Wanted: the removable rear closure of an underwater vehicle's battery, against 1.5 MPa of water. It screws into a tube of 120 mm outside diameter; measured inward from the tube's end, the seal bore is 116.6 mm wide to 12.5 mm, followed by M116 x 1 to 20.5 mm. The cell pack's hard rim, 110.6 to 113.4 mm in diameter, rests on it 20 mm inside, and wiring reaches 27 mm beyond the tube's end within 40 mm of the axis. Outside, an 18 mm disc with two M2.5 screws 10.6 mm apart holds a pull ring for the 2.4 kg battery, and a padded strap with a 38 mm window presses on the rest with about 17 N. Service staff tighten it with an ordinary spanner; 1,500 a year.

A flat end would need about 6 mm of aluminium to stay near 150 MPa with its edge free, and would leave the wiring no room. A half sphere of 60 mm radius carries the same water at 1.5 × 60 / (2 × 1.6) = 28 MPa with a 1.6 mm wall, and encloses the wiring. It is turned from bar, which gives the shell, seal grooves and thread true to each other, then anodised.

The spigot has two grooves that squeeze 2 mm cord by a fifth, with the M116 x 1 thread behind them on the dry side. Its inner end is the hard stop for the pack's rim. Inside, the bore is stepped so that the wall follows the sphere.

An 18 mm boss stands on the axis, inside the strap's window. Flats 15 mm apart take the spanner, and leave 7.4 mm under the disc, because an ordinary 15 mm spanner is 6 to 7 mm thick. The disc and its ring stay on while the dome is turned, with the ring swung clear of the spanner. A boss 3 mm shorter would leave only 4.4 mm, and both would have to come off first. The longer boss sets disc and ring 3 mm further aft, free in the strap's window, and makes the vehicle 3 mm longer; the designer of disc and ring is asked to place them there, with their shapes unchanged. The two M2.5 holes are blind and leave about 5 mm of metal, so the screws open no path for water.

The model, in FreeCAD:

```python
"""Battery dome. Z is the tube's axis and points into the tube, whose end lies at Z = -184."""

from math import copysign, sqrt
import FreeCAD as App
import Part
from FreeCAD import Vector

HULL_R = 60
GROOVE_W, GROOVE_DEPTH, SEAL_PLAY = 2.7, 1.6, 0.05  # for O-rings of 2 mm cord, squeezed by a fifth
TUBE_ENDS = (-184, 6)
DOME_Z = -188
CAP_THREAD, CAP_SEAL_R, CAP_GROOVES, CAP_SPIGOT, CAP_BORE_R, CAP_RECESS_R = 116, 58.3, (2, 6.5), 20, 53.5, 55
PACK_ENDS = (TUBE_ENDS[0] + CAP_SPIGOT, TUBE_ENDS[1] - CAP_SPIGOT)  # the pack's hard rim lies on the dome at the first of these


def outline(points):
    """A face bounded by lines and arcs; a positive radius turns left."""
    edges = []
    for a, b in zip(points[-1:] + points, points):
        start, end = Vector(a[0], 0, a[1]), Vector(b[0], 0, b[1])
        chord = end - start
        if len(b) == 3:
            rise = copysign(abs(b[2]) - sqrt(max(b[2] ** 2 - chord.Length ** 2 / 4, 0)), b[2])
            middle = (start + end) * 0.5 + Vector(chord.z, 0, -chord.x).normalize() * rise
            edges.append(Part.Arc(start, middle, end).toShape())
        elif chord.Length > 1e-6:
            edges.append(Part.LineSegment(start, end).toShape())
    return Part.Face(Part.Wire(edges))


def backward(points):
    """The same run of lines and arcs, from its other end."""
    return [(*p[:2], *(-r for r in after[2:])) for p, after in zip(points, points[1:] + [()])][::-1]


def section(outside, inside=None):
    """Half the section of a turned piece."""
    return outline(outside + backward(inside or [(0, outside[0][1]), (0, outside[-1][1])]))


def tapped(d, pitch, depth):
    """A blind tapped hole below Z = 0, drilled four pitches deeper."""
    core, floor = (d - pitch) / 2, -depth - 4 * pitch
    return turned([(0, floor - 0.6 * core), (core, floor), (core, -depth), (d / 2, -depth), (d / 2, 0)])


def turned(outside, inside=None):
    return section(outside, inside).revolve(Vector(0, 0, 0), Vector(0, 0, 1), 360)


def recess(radius, root, start, end):
    """A square groove in a profile."""
    return [(radius, start), (root, start), (root, end), (radius, end)]


def grooved(radius, root, starts):
    return [p for z in starts for p in recess(radius, root, z, z + GROOVE_W)]


RELIEF = 0.7  # depth of a fine thread's relief
CAP_R = CAP_THREAD / 2
CAP_PLUG = [(CAP_SEAL_R - SEAL_PLAY, 0), *grooved(CAP_SEAL_R - SEAL_PLAY, CAP_SEAL_R - GROOVE_DEPTH, CAP_GROOVES), (CAP_SEAL_R - SEAL_PLAY, 11),
            (CAP_R - RELIEF, 11), (CAP_R - RELIEF, 13.7), (CAP_R, 13.7), (CAP_R, CAP_SPIGOT - RELIEF), (CAP_R - RELIEF, CAP_SPIGOT)]  # by depth into the tube
DOME_BOSS_R, DOME_END, DOME_WALL, DOME_FLATS = 9, -255.5, 1.6, (15, 7.4)  # wall, and the spanner flats on the boss (across, high): a 15 mm spanner 7 mm thick goes on under the disc
KEEPER_THREAD = 5.6
KEEPER_SCREWS = [(0, 5.3), (0, -5.3)]
DOME_STEPS = [(CAP_RECESS_R, DOME_Z - 18), (56.6, DOME_Z - 13), (57.7, DOME_Z - 8), (CAP_RECESS_R, DOME_Z + 1), (CAP_BORE_R, PACK_ENDS[0] - 2)]  # radius, from: its recess follows the wall
BATTERY_DOME = ([(DOME_BOSS_R - 0.4, DOME_END), (DOME_BOSS_R, DOME_END + 0.4), (DOME_BOSS_R, DOME_Z - sqrt(HULL_R ** 2 - DOME_BOSS_R ** 2)), (HULL_R, DOME_Z, HULL_R),
                 (HULL_R, TUBE_ENDS[0] - 0.4), (HULL_R - 0.4, TUBE_ENDS[0]), *[(r, TUBE_ENDS[0] + s) for r, s in CAP_PLUG]],
                [(0, DOME_END), *[(r, DOME_Z - sqrt((HULL_R - DOME_WALL) ** 2 - 21 ** 2)) for r in (0, 21)],
                 (CAP_BORE_R, DOME_Z - sqrt((HULL_R - DOME_WALL) ** 2 - CAP_BORE_R ** 2), HULL_R - DOME_WALL),
                 *[(r, z) for (before, _), (after, z) in zip([(CAP_BORE_R, 0)] + DOME_STEPS, DOME_STEPS) for r in (before, after)], (CAP_BORE_R, PACK_ENDS[0])])

screw_hole = tapped(2.5, 0.45, KEEPER_THREAD).rotated(Vector(0, 0, 0), Vector(1, 0, 0), 180)
holes = [screw_hole.translated(Vector(x, y, DOME_END)) for x, y in KEEPER_SCREWS]
flat = Part.makeBox(12 - DOME_FLATS[0] / 2, 24, DOME_FLATS[1], Vector(DOME_FLATS[0] / 2, -12, DOME_END))
flats = [flat.rotated(Vector(0, 0, 0), Vector(0, 0, 1), a) for a in (0, 180)]

result = turned(*BATTERY_DOME).cut(holes + flats).removeSplitter()
Part.show(result)
```
